This is the lower plate of a swimming robot's frame. With a Ø230 deck 8 mm above it, it clamps four leg mounts. Positions are from the centre, with legs at 0°, 90°, 180° and 270°.

Interfaces:
- two M4 bolts per leg, 103 mm out, 15 mm either side of the leg's line;
- a 150 g trim weight on an M4 stud, 24 mm out at 210°;
- a hex key must reach the box's screws at (±44.5, ±44.5), and a screw with a Ø7 washer must pass at (55.2, −65.1);
- four Ø4.5 cables come down through the plate 97 mm out, each between 47° and 62° clockwise of a leg, with 14 mm tape bands at 33° and 62°.

The robot barely floats in fresh water, so leave out solid plate wherever you can. The underside must trap no air. Yearly need: 5.

Bolts, cables and bands all lie beyond 85 mm from the centre, so only the outer ring and a carrier for the trim weight need to be solid. The plate is 5 mm acrylic, Ø230, laser-cut, with the nine Ø4.5 holes drilled.

Inside a 150 mm bore, four 14 mm spokes hold a Ø44 hub. They are turned so that one runs along 210°, where the trim weight's stud passes through. The four windows between them take foam cut flush with the underside. They replace about 65 cm³ of acrylic, which saves 65 × (1.19 − 0.03) = 75 g. The box's screws lie within the windows, where a key can reach them through the foam. Window corners are rounded to 5 mm.

A Ø7.4 hole passes the sensor stand's screw and washer. Slots 8 mm wide, their round ends centred 26° and 70° clockwise of each leg, pass both the sloping cable and the two tape bands.

The model, in build123d:

```python
"""Keel ring."""

import math
from build123d import *

HEADINGS = (-90, 0, 90, 180)  # legs 1 to 4: green, blue, yellow, red
M4_CLEAR = 4.5
WASHER_ROOM = 7.4
DISC_D = 230
DISC_T = 5
KEEL_BORE, KEEL_HUB, KEEL_SPOKE = 150, 44, 14
WEIGHT_R, WEIGHT_TURN = 24, 210  # on a spoke, opposite the tether, so that the robot hangs level
SLOT_R, SLOT_W = 96, 8  # arcs that pass the leg cables and the tape bands
KEEL_SLOT = (-70, -26)
BOLT_R, BOLT_Y = 103, 15
STAND_R = 85
STAND_AT = -45
STAND_POST = (-11, -3)
STAND_SCREW = sum(STAND_POST) / 2
LOW = (Align.CENTER, Align.CENTER, Align.MIN)


def polar(radius, angle):
    return radius * math.cos(math.radians(angle)), radius * math.sin(math.radians(angle))


WEIGHT_AT = polar(WEIGHT_R, WEIGHT_TURN)
BOLTS = [tuple(Vector(BOLT_R, y).rotate(Axis.Z, h))[:2] for h in HEADINGS for y in (-BOLT_Y, BOLT_Y)]
STAND_PLACE = Rot(0, 0, STAND_AT) * Pos(STAND_R, 0) * Rot(0, 0, 90)
STAND_HOLE = tuple((STAND_PLACE * Pos(STAND_SCREW, 0)).position)[:2]


def rim_slots(span):
    with BuildSketch() as slots:
        for heading in HEADINGS:
            SlotArc(Edge.make_circle(SLOT_R, start_angle=heading + span[0], end_angle=heading + span[1]), SLOT_W)
    return slots.sketch


def keel_windows():
    with BuildSketch() as windows:
        Circle(KEEL_BORE / 2)
        Circle(KEEL_HUB / 2, mode=Mode.SUBTRACT)
        with PolarLocations(0, 2, WEIGHT_TURN, 180):
            Rectangle(DISC_D, KEEL_SPOKE, mode=Mode.SUBTRACT)
        fillet(windows.vertices(), 5)
    return windows.sketch


with BuildPart() as ring:
    Cylinder(DISC_D / 2, DISC_T, align=LOW)
    extrude(keel_windows(), amount=DISC_T, dir=(0, 0, 1), mode=Mode.SUBTRACT)
    extrude(rim_slots(KEEL_SLOT), amount=DISC_T, dir=(0, 0, 1), mode=Mode.SUBTRACT)
    with Locations(*BOLTS, WEIGHT_AT):
        Hole(M4_CLEAR / 2)
    with Locations(STAND_HOLE):  # lets a key and the screw through to the sensor stand
        Hole(WASHER_ROOM / 2)

result = ring.part
```
